The drum is the core of a mecanum wheel. Measure along its axis from the wheel's middle, outward positive. Inside are a ball bearing 80 × 100 × 10 mm from −39 to −29, one of 65 × 85 × 10 mm from 19 to 29 that locates the wheel both ways, and a shaft seal 85 × 100 × 9 mm from −49 to −40. Nine barrel-shaped rollers, 38 mm thick in the middle, 24.5 mm at the ends and 102 mm long, lie at 45° with their middles 87 mm from the axis. Their lugs seat at ±37 on a 107 mm spigot, nine per side, with M6 screws on a 130 mm circle, each 30° round the axis from its roller's middle, one way at the outer end and the other way at the inner; one drum must suit rollers of either slant. At 42 a cover with an 80 mm pilot brings 57 Nm, 114 Nm peak, through two 5 mm dowels on a 95 mm circle. Wheel load is 1.52 kN. Make 200 a year.

Weight and true bearing seats decide this part, so it is turned from thick 6061 tube. The bores step down from 100 to 94, 85 and 80 mm, all reachable from one end, so both seats and the cover's pilot are cut in one chucking and share an axis. The small bearing sits between a shoulder and a snap-ring groove.

Outside are two rims, 144 mm across and 12 mm thick, to which the lugs are screwed. Between them the drum narrows to 112 mm: the rollers' middles pass there with 12 mm to spare, and the wall is still 9 mm. Near the rims the treads clear by only 1.8 mm, with the rims' inner edges chamfered by 2 mm.

The two rings of M6 holes are half a pitch apart, so the same drum serves either slant. At peak torque each dowel passes 114 / 0.0475 / 2 = 1.2 kN into a hole 8.5 mm deep, 28 MPa on the aluminium. Five M4 threads hold the cover.

The model, in CadQuery:

```python
"""Hub drum. The two rings of lug holes lie half a pitch apart, so one drum serves both hands."""

import math
import cadquery as cq

LEAD_IN = 0.5
PITCH = {3: 0.5, 4: 0.7, 5: 0.8, 6: 1, 8: 1.25, 10: 1.5, 12: 1.75}
TAP_RUN_OUT = 2.5  # pitches of drilled hole under a thread
ROLLERS = 9
DRUM_D, DRUM_FACE, DRUM_WAIST_D = 144, 37, 112
DRUM_RIM_T, DRUM_RIM_EDGE = 12, 2  # the treads clear the rims by 1.8
SPIGOT_D, SPIGOT_OUT, SPIGOT_IN = 107, 42, -49
LUG_CIRCLE = 130
LUG_TURN = 30
LUG_HOLE_D = 6
COVER_CIRCLE = 95
COVER_SCREWS = 5
COVER_TURN = 5
DOWEL_D, DOWEL_L, DOWEL_OUT, DOWEL_TURNS = 5, 12, 3.5, (41, 185)
BEARING_W = 10
BIG_D = 100
BIG_Z = -39
SMALL_D = 85
SMALL_Z = 19
BIG_SEAT = BIG_D - 0.025
SMALL_SEAT = SMALL_D - 0.025
SNAP_D = 88
SNAP_GROOVE_W = 2.65
SNAP_LAND = 3.5
DRUM_BORE = 94
DRUM_SHOULDER_D = 80


def polar(radius, angle):
    return radius * math.cos(math.radians(angle)), radius * math.sin(math.radians(angle))


def ring_of(circle, count, start=0):
    return [polar(circle / 2, start + 360 * k / count) for k in range(count)]


def broken(*points):
    """A turned contour of (diameter, z) by rising z; a third number chamfers that corner. Both ends meet a face."""
    out = []
    for k, (d, z, *edge) in enumerate(points):
        if not edge:
            out.append((d, z))
            continue
        for other in (k - 1, k + 1):
            d1, z1 = points[other][:2] if 0 <= other < len(points) else (d - 2 * edge[0], z)
            share = abs(edge[0]) / math.hypot((d1 - d) / 2, z1 - z)
            out.append((round(d + (d1 - d) * share, 3), round(z + (z1 - z) * share, 3)))
    return out


def turned(contour):
    """A closed contour of (diameter, z), revolved about Z."""
    return cq.Workplane("XZ").polyline([(d / 2, z) for d, z in contour]).close().revolve(360, (0, 0, 0), (0, 1, 0))


def hole(d, depth, pilot, mouth=0):
    """A hole going down from z = 0, with a 90 degree mouth, and a narrower pilot (d, depth) with the drill's point under it."""
    floor = [(0, -pilot[1] - 0.3 * pilot[0]), (pilot[0], -pilot[1]), (pilot[0], -depth)]
    top = [(d, (d - mouth) / 2), (mouth, 0)] if mouth else [(d, 0)]
    return turned([*floor, (d, -depth), *top, (0, 0)])


def tapped(d, depth):
    return hole(d, depth, (d - PITCH[d], depth + TAP_RUN_OUT * PITCH[d]))


def on_spigot(cutter, points):
    return cq.Workplane("XY", origin=(0, 0, SPIGOT_OUT)).pushPoints(points).eachpoint(lambda place: cutter.val().moved(place))


WAIST = DRUM_FACE - DRUM_RIM_T
DRUM_OUTSIDE = broken((SPIGOT_D, SPIGOT_IN, LEAD_IN), (SPIGOT_D, -DRUM_FACE), (DRUM_D, -DRUM_FACE, 1), (DRUM_D, -WAIST, DRUM_RIM_EDGE), (DRUM_WAIST_D, -WAIST), (DRUM_WAIST_D, WAIST), (DRUM_D, WAIST, DRUM_RIM_EDGE),
                      (DRUM_D, DRUM_FACE, 1), (SPIGOT_D, DRUM_FACE), (SPIGOT_D, SPIGOT_OUT, LEAD_IN))
SNAP_Z = SMALL_Z - SNAP_GROOVE_W
DRUM_INSIDE = broken((BIG_SEAT, SPIGOT_IN, -1), (BIG_SEAT, BIG_Z + BEARING_W), (DRUM_BORE, BIG_Z + BEARING_W), (DRUM_BORE, SNAP_Z - SNAP_LAND), (SMALL_SEAT, SNAP_Z - SNAP_LAND, LEAD_IN),
                     (SMALL_SEAT, SNAP_Z), (SNAP_D, SNAP_Z), (SNAP_D, SMALL_Z), (SMALL_SEAT, SMALL_Z), (SMALL_SEAT, SMALL_Z + BEARING_W), (DRUM_SHOULDER_D, SMALL_Z + BEARING_W), (DRUM_SHOULDER_D, SPIGOT_OUT, -LEAD_IN))
OUTER_LUG_HOLES, INNER_LUG_HOLES = ring_of(LUG_CIRCLE, ROLLERS), ring_of(LUG_CIRCLE, ROLLERS, -2 * LUG_TURN)
COVER_HOLES, DOWEL_HOLES = ring_of(COVER_CIRCLE, COVER_SCREWS, COVER_TURN), [polar(COVER_CIRCLE / 2, turn) for turn in DOWEL_TURNS]
COVER_TAP = 12
DOWEL_DEPTH = DOWEL_L - DOWEL_OUT
DOWEL_SEAT_D = DOWEL_D - 0.02

outer_lugs = cq.Workplane("XY", origin=(0, 0, WAIST)).pushPoints(OUTER_LUG_HOLES).circle(LUG_HOLE_D / 2).extrude(DRUM_RIM_T)
inner_lugs = cq.Workplane("XY", origin=(0, 0, -DRUM_FACE)).pushPoints(INNER_LUG_HOLES).circle(LUG_HOLE_D / 2).extrude(DRUM_RIM_T)
dowel_hole = hole(DOWEL_SEAT_D, DOWEL_DEPTH, (DOWEL_D - 0.2, DOWEL_DEPTH + 1), DOWEL_D + 0.6)

result = (
    turned([*DRUM_OUTSIDE, *reversed(DRUM_INSIDE)])
    .cut(outer_lugs)
    .cut(inner_lugs)
    .cut(on_spigot(tapped(4, COVER_TAP), COVER_HOLES))
    .cut(on_spigot(dowel_hole, DOWEL_HOLES))
)
```
